Design the outermost ring on the flat face of a fan's finger guard. Heights are from the mounting panel, radii from the fan's axis. The ring hangs under four pairs of 4 mm steel wires, the two of a pair 11.2 mm apart between centres, and, midway between the pairs, four single ones; their undersides are 76 mm up and run straight out to a radius of 158 mm, where they bend down. The next ring inwards is 2.3 mm wire at 147.5 mm radius, 75 mm up, and the first ring on the guard's side is the same wire at 161.15 mm radius, 65.5 mm up. No gap may exceed 9 mm, even with a finger pushing at 10 N; 50,000 a year, for damp rooms.

Two gaps settle this ring, one to each neighbour. Moving it outwards closes the corner gap and opens the inner one, but it must stay inside 158 mm to lie on straight wire for welding. At 157 mm radius the inner gap is 7.2 mm and the corner gap 8.1 mm.

I keep to 2.3 mm wire, so that one coil size serves all the guard's rings. The longest free span is about 118 mm. Taken as a beam fixed at both ends, it gives about 0.3 mm under 10 N. If the side ring gives as much, the corner opens to about 8.7 mm, still under 9.

The material is C10C, a low-carbon steel that resistance welds well to the crossing wires. The ring is rolled from wire, cut and butt welded. The joint goes between the two wires of a pair, where both sides of it are held. Powder coating follows once the guard is complete.

The part in CadQuery (millimetres):

```python
"""Face ring A. The origin is the ring's centre, on the fan's axis and 75 mm above the mounting panel."""

import cadquery as cq

RING_WIRE = 2.3
FLAT_RING_R = 157


def make_ring(radius):
    return (
        cq.Workplane("XZ")
        .center(radius, 0)
        .circle(RING_WIRE / 2)
        .revolve(360, (-radius, 0, 0), (-radius, 1, 0))
    )


result = make_ring(FLAT_RING_R)
```
